This tray holds the solar cell of a small toy on top of a tilting block. Millimetres, from the tray's underside, y forward.
- Block below: top 6.6 wide, from y = -2.6 to 7.2, with two holes 3 across and 3 deep at y = 0.1 and 4.5.
- Cell: 18 x 20 x 2, centre at y = 0.8, stuck down on two tape pads 1 thick, 4.5 x 19, at x = ±6.6.
- Two wires of 0.9 are soldered under the cell, at x = -3.7 and -2.7, beneath a resin bead 0.9 high, 2.4 wide and 2 long, which starts 0.7 in from the cell's rear edge. They must leave the tray at the rear.
- The plug on those wires, 5.1 x 3.7 in section, is already fitted and must pass through the tray.
- A child will tug the lead; the solder must not feel it.
- No edge may shade the cell.
- Bench workers fit the tray to the block by hand, without glue.

The wires are the hard part; the rest is a tray. Moulded in ABS, it has a 1.2 mm floor and side rails 18.4 mm apart, which leave the cell 0.2 mm a side. The rails end no higher than the cell's face. A tab at the front places the cell endwise.

The 1 mm of tape leaves a space under the cell, and the strain relief uses it. A drum 4.5 mm across stands on the floor, with a rib 1.65 mm away. The two wires need 1.8 mm, so they are pinched there, halfway round the drum.

A window of 6.4 x 4.4 mm passes the plug. Behind it the lead runs out under a small bridge, between the two lobes of an apron that curves down at the rear.

Two ribbed pegs, 4.4 mm apart, press into the block and stop the tray from turning. They are cored from above against sink marks. A leg hangs at each side as styling.

The model, in FreeCAD:

```python
"""Cradle."""

import math
import FreeCAD as App
import Part
from FreeCAD import Vector

WALL = 1.2
RIB_T = 1
DRAFT = 1
LEAD_IN = 0.3
GRIP, PEG_RIB_FLAT, PEG_RIB_H = 0.06, 0.14, 0.3  # a peg is so much tight on its ribs only, so that it goes in and out by hand
CRADLE_W = 20.8
CRADLE_PEGS, CRADLE_PEG_D, CRADLE_PEG_L, CRADLE_CORE_D = (0.1, 4.5), 3, 2.8, 0.9
RAIL = [(12.4, 0.2), (12.4, 2.6), (11.2, 3.7), (7.5, 4.2), (4, 4.2), (3.3, 3.2), (-3, 3.1), (-6.4, 3.6),
        (-8.8, 2.2), (-10.2, -2.2), (-7.8, -1.4), (-5.2, 0.7), (5, 0.7), (7, 0)]
LUG_Y, LUG_T = 6.8, 0.6  # the rail's thick front end
APRON_Y, APRON_R, APRON_ARC, APRON_CORNER = -3, 10.5, 40, 2
APRON_RIBS = (-6.4, -3.8, 3.8, 6.4)
TAB_W = 4
BRIDGE_W, BRIDGE_FOOT, BRIDGE_TOP, ARCH_W, ARCH_TOP = 6.6, -2.2, 2, 5.4, -0.5
LEAD_SLOT_W, LEAD_SLOT_Y, LEAD_WINDOW_W, LEAD_WINDOW_L = 4, -2.8, 6.4, 4.4
SNUB_Y, SNUB_R, PINCH_GAP, PINCH_W = CRADLE_PEGS[1], 2.25, 1.65, 3  # the lead goes round a drum, and a rib pinches it there
LEG_X, LEG_Y, LEG_T, LEG_L, LEG_H, LEG_FLARE, TOE_R = 8.6, 4.8, 2.4, 5.6, 5.8, 2.2, 1.7
CELL_L = 20
CELL_T = 2
CELL_Y = 0.8
TAPE_T = 1
WIRE_D = 0.9
X, Y, Z = Vector(1, 0, 0), Vector(0, 1, 0), Vector(0, 0, 1)


def downward(x=0, y=0, z=0):
    return App.Placement(Vector(x, y, z), App.Rotation(X, 180)).toMatrix()


def line(a, b):
    return Part.LineSegment(a, b).toShape()


def arc(a, b, c):
    return Part.Arc(a, b, c).toShape()


def polygon(points):
    return Part.Face(Part.makePolygon(points + points[:1]))


def rounded_wire(points, radius):
    """A closed outline with all its corners rounded."""
    corners = []
    for i, corner in enumerate(points):
        before = (points[i - 1] - corner).normalize()
        after = (points[(i + 1) % len(points)] - corner).normalize()
        half = before.getAngle(after) / 2
        reach = radius / math.tan(half)
        middle = (before + after).normalize() * (radius / math.sin(half) - radius)
        corners.append((corner + before * reach, corner + middle, corner + after * reach))
    edges = []
    for i, points_on_arc in enumerate(corners):
        edges.append(arc(*points_on_arc))
        edges.append(line(points_on_arc[2], corners[(i + 1) % len(corners)][0]))
    return Part.Wire(edges)


def rounded_rectangle(x, y, z, width, length, radius):
    """A rounded rectangle centred on x, y."""
    w, h = width / 2, length / 2
    return rounded_wire([Vector(x - w, y - h, z), Vector(x + w, y - h, z),
                         Vector(x + w, y + h, z), Vector(x - w, y + h, z)], radius)


def trapezoid(width, height, angle, z):
    """An upright trapezoid at the apron's end, with its base at z."""
    base = width / 2
    top = base - height / math.tan(math.radians(angle))
    return polygon([Vector(-base, APRON_END, z), Vector(base, APRON_END, z),
                    Vector(top, APRON_END, z + height), Vector(-top, APRON_END, z + height)])


def ribbed_peg(hole_d, length, ribs):
    """A drafted peg on z = 0 that clears its hole but for its straight ribs. It has a lead-in at its tip."""
    r, flat, root = (hole_d + GRIP) / 2, PEG_RIB_FLAT / 2, PEG_RIB_FLAT / 2 + 0.6 * PEG_RIB_H
    rib = polygon([Vector(r, -flat, 0), Vector(r, flat, 0),
                   Vector(r - PEG_RIB_H, root, 0), Vector(r - PEG_RIB_H, -root, 0)]).extrude(Z * length)
    peg = Part.makeCone(hole_d / 2 - 0.05, hole_d / 2 - 0.1, length)
    peg = peg.multiFuse([rib.rotated(Vector(), Z, 90 + i * 360 / ribs) for i in range(ribs)]).removeSplitter()
    lead_in = polygon([Vector(r - LEAD_IN, 0, length), Vector(r + LEAD_IN, 0, length),
                       Vector(r + LEAD_IN, 0, length - 4 * LEAD_IN)]).revolve(Vector(), Z, 360)
    return peg.cut(lead_in)


def post(d, height):
    """A drafted boss on z = 0, d across at its tip."""
    return Part.makeCone(d / 2 + height * math.tan(math.radians(DRAFT)), d / 2, height)


def apron_point(radius, angle, x=0):
    a = math.radians(angle)
    return Vector(x, APRON_Y - radius * math.sin(a), WALL - APRON_R + radius * math.cos(a))


APRON_END = apron_point(APRON_R, APRON_ARC).y

inner = CRADLE_W / 2 - WALL
front = CELL_Y + CELL_L / 2 + 0.1

# floor, curving down into a ribbed apron
top = [apron_point(APRON_R, a, -inner) for a in (0, APRON_ARC / 2, APRON_ARC)]
under = [apron_point(APRON_R - WALL, a, -inner) for a in (APRON_ARC, APRON_ARC / 2, 0)]
lip = Vector(-inner, APRON_END, under[0].z)
front_low, front_high = Vector(-inner, front + WALL, 0), Vector(-inner, front + WALL, WALL)
profile = Part.Wire([arc(*top), line(top[2], lip), line(lip, under[0]), arc(*under),
                     line(under[2], front_low), line(front_low, front_high), line(front_high, top[0])])
part = Part.Face(profile).extrude(X * 2 * inner)

depth = 2 * WALL - BRIDGE_FOOT
outline_l = front + WALL + 2 * APRON_CORNER - APRON_END  # only the apron's corners are rounded
outline = rounded_rectangle(0, APRON_END + outline_l / 2, WALL - depth, 2 * inner, outline_l, APRON_CORNER)
part = part.common(Part.Face(outline).extrude(Z * depth))

ribs = []
for x in APRON_RIBS:
    x -= RIB_T / 2
    start = Vector(x, APRON_END + 2.6, WALL)
    end = apron_point(APRON_R - 0.1, APRON_ARC - 1, x)
    chord = end - start
    nose_r = chord.Length ** 2 / (2 * (start.z - end.z))
    centre = start - Z * nose_r
    middle = centre + ((start - centre) + (end - centre)).normalize() * nose_r
    path = [end, apron_point(APRON_R - WALL / 2, APRON_ARC / 2, x),
            Vector(x, APRON_Y, WALL / 2), Vector(x, APRON_Y, WALL), start]
    edges = [arc(start, middle, end)] + [line(a, b) for a, b in zip(path, path[1:])]
    ribs.append(Part.Face(Part.Wire(edges)).extrude(X * RIB_T))
part = part.multiFuse(ribs).removeSplitter()

# the lead leaves through a slot and under a bridge, which parts the apron into two lobes
slot = Part.makeBox(LEAD_SLOT_W, LEAD_SLOT_Y - APRON_END, depth, Vector(-LEAD_SLOT_W / 2, APRON_END, WALL - depth))
window = Part.makeBox(LEAD_WINDOW_W, LEAD_WINDOW_L, depth,
                      Vector(-LEAD_WINDOW_W / 2, LEAD_SLOT_Y - LEAD_WINDOW_L, WALL - depth))
part = part.cut(slot.fuse(window).removeSplitter())
bridge = trapezoid(BRIDGE_W, BRIDGE_TOP - BRIDGE_FOOT, 72, BRIDGE_FOOT).extrude(Y * RIB_T)
arch = trapezoid(ARCH_W, 2 * WALL, 65, ARCH_TOP - 2 * WALL).extrude(Y * 2 * WALL)
part = part.fuse(bridge).removeSplitter().cut(arch)

# the lead's strain relief: a drum, and a rib that pinches both wires against it
drum_base = Vector(0, SNUB_Y, WALL)
drum = Part.makeCylinder(SNUB_R, WIRE_D, drum_base).cut(Part.makeCylinder(SNUB_R - RIB_T, WIRE_D, drum_base))
pinch_y = SNUB_Y + SNUB_R + PINCH_GAP
a = PINCH_W / 2 - RIB_T / 2
p1, p2 = Vector(-a, pinch_y, WALL), Vector(a, pinch_y, WALL)
p3, p4 = Vector(a, pinch_y + RIB_T, WALL), Vector(-a, pinch_y + RIB_T, WALL)
pinch = Part.Face(Part.Wire([
    line(p1, p2),
    arc(p2, Vector(PINCH_W / 2, pinch_y + RIB_T / 2, WALL), p3),
    line(p3, p4),
    arc(p4, Vector(-PINCH_W / 2, pinch_y + RIB_T / 2, WALL), p1),
])).extrude(Z * WIRE_D)

# the cell lies against a tab at the front
tab = Part.makeBox(TAB_W, WALL, WALL + TAPE_T + CELL_T * 0.7, Vector(-TAB_W / 2, front, 0))
part = part.multiFuse([drum, pinch, tab]).removeSplitter()

# a rail and a leg on each side
for side in (-1, 1):
    rail = Part.Face(rounded_wire([Vector(side * inner, y, z) for y, z in RAIL], 1))
    lug = rail.translated(X * side * WALL).extrude(X * side * LUG_T)
    lug = lug.common(Part.makeBox(2 * CRADLE_W, 10, 10, Vector(-CRADLE_W, LUG_Y, -3)))
    rail = rail.extrude(X * side * WALL).fuse(lug).removeSplitter()
    sections = []
    for z, draft, flare in ((1, 0, LEG_FLARE), (-LEG_H, 0.12, 0)):
        sections.append(rounded_rectangle(side * LEG_X, LEG_Y + flare / 2, z,
                                          LEG_T - 2 * draft, LEG_L + flare - 2 * draft, 0.4))
    leg = Part.makeLoft(sections, True)
    toe_t = LEG_T - 0.6
    toe = Part.makeCylinder(TOE_R, toe_t, Vector(side * LEG_X - toe_t / 2, LEG_Y, -LEG_H), X)
    part = part.fuse(rail).removeSplitter()
    part = part.fuse(leg).fuse(toe)

peg = ribbed_peg(CRADLE_PEG_D, CRADLE_PEG_L, 6)
core = post(CRADLE_CORE_D, CRADLE_PEG_L)
part = part.multiFuse([peg.transformed(downward(0, y)) for y in CRADLE_PEGS]).removeSplitter()
for y in CRADLE_PEGS:
    part = part.cut(core.transformed(downward(0, y, WALL)))

result = part
Part.show(result)
```
